Each wound tooth of a twelve-tooth motor stator needs an insulator on both ends of its steel stack, 4.8 million a year. The tooth is 6.2 mm wide from 21 to 32.7 mm from the motor's axis, and has a 1.6 mm hole at 33.9 mm. A machine winds 92 turns of 0.6 mm wire over it; the coil is 2.1 mm high at its inner edge and 4.85 mm at its outer edge. Slot films 0.25 mm thick stand 1.75 mm out of the stack beside the tooth. Two 1 mm pins, at a radius of 34.4 mm and 7.5° to either side, take the coil's ends, and a circuit board rests 8 mm above the stack. The rotor reaches 19.25 mm and the housing starts at 36.7 mm. The winding runs hot and carries 220 V.

The wire needs a smooth saddle, a wall at each end, and something firm to hold the pins. One moulding in PBT-GF30 V0 gives all three. It is parted at the face on the stack, so everything above draws straight off.

The saddle is as wide as the tooth and 2.5 mm high. It thus stands 0.75 mm above the films, and its 0.5 mm corners let the wire turn over film and saddle in one curve.

The inner cheek is 1 mm thick and 5 mm high, 0.4 mm above the coil's inner edge. It starts 20 mm from the axis, clear of the rotor.

The outer block is 17 mm wide, which with its rounded corners leaves about 0.7 mm to the next tooth's. Its pin holes are 0.99 mm wide and 3.5 mm deep, for a press fit. A post rises 1.2 mm above the block to carry the board and leave room for wire wrapped round the pins. The coil's outer edge reaches 2.5 + 4.85 = 7.35 mm above the stack, 0.55 mm higher than the block; there the post, 4 mm wide and 8 mm above the stack, holds the top turns back. A 1.56 mm peg finds the tooth's hole.

CAD program (build123d, mm):

```python
"""End insulator. A saddle between two cheeks; the outer one holds the pins, and its post carries the board."""

from math import cos, radians, sin
from build123d import *

FRAME = 80
PLASTIC_DRAFT = 0.6
TOOTH_W = 6.2
SLOT_IN = 21
SLOT_OUT = 32.7
PEG_AT = 33.9
PEG_D = 1.6
PEG_L = 2
LINER_T = 0.25
LINER_OVER = 1.75
SADDLE_H, CHEEK_W, CHEEK_T, CHEEK_H, BLOCK_R, BLOCK_W, BLOCK_H, POST_W, POST_H = 2.5, 10, 1, 5, 36, 17, 6.8, 4, 8
COIL_R = SADDLE_H - LINER_OVER
PIN_D = 1
PIN_R = 34.4
PIN_ANGLE = 7.5
PIN_DEPTH = 3.5
PIN_GRIP = 0.01
HIGH = (Align.CENTER, Align.CENTER, Align.MAX)


def turned(point, angle):
    """A point of the XY plane, turned about Z."""
    x, y, a = *point, radians(angle)
    return x * cos(a) - y * sin(a), x * sin(a) + y * cos(a)


def drafted(sketch, start, end, angle):
    """Each face of a sketch, drawn from one height to another; it narrows by the draft angle on its way."""
    base, solids = Plane((0, 0, start), z_dir=(0, 0, 1 if end > start else -1)), []
    for face in sketch.faces():
        with BuildPart() as prism:
            extrude(Pos(0, 0, start) * face, abs(end - start), dir=base.z_dir)
            draft([side for side in prism.faces() if abs(side.normal_at().Z) < 0.5], base, angle)
        solids.append(prism.solid())
    return solids


COIL_PINS = [turned((0, PIN_R), side * PIN_ANGLE) for side in (-1, 1)]  # start and end of a coil

with BuildPart() as insulator:
    with BuildSketch(Plane.XZ.offset(-SLOT_IN + 0.5)) as saddle:
        Rectangle(TOOTH_W, SADDLE_H, align=(Align.CENTER, Align.MIN))
        fillet(saddle.vertices().group_by(Axis.Y)[-1], COIL_R - LINER_T)
    extrude(amount=SLOT_IN - SLOT_OUT - 1)
    with BuildSketch(mode=Mode.PRIVATE) as cheek:
        with Locations((0, SLOT_IN - CHEEK_T / 2)):
            RectangleRounded(CHEEK_W, CHEEK_T, 0.3)
    add(drafted(cheek.sketch, 0, CHEEK_H, PLASTIC_DRAFT))
    with BuildSketch(mode=Mode.PRIVATE) as block:
        Circle(BLOCK_R)
        with Locations((0, SLOT_OUT)):
            Rectangle(BLOCK_W, FRAME, align=(Align.CENTER, Align.MIN), mode=Mode.INTERSECT)
        fillet(block.vertices(), 0.5)
    add(drafted(block.sketch, 0, BLOCK_H, PLASTIC_DRAFT))
    with BuildSketch(Plane.XY.offset(BLOCK_H)):
        with Locations((0, PEG_AT)):
            RectangleRounded(POST_W, 2, 0.5)
    extrude(amount=POST_H - BLOCK_H, taper=PLASTIC_DRAFT)
    with Locations((0, PEG_AT)):
        Cylinder(PEG_D / 2 - 0.02, PEG_L, align=HIGH)
    with Locations((0, 0, BLOCK_H)), Locations(COIL_PINS):
        Hole((PIN_D - PIN_GRIP) / 2, PIN_DEPTH)

result = insulator.part
```
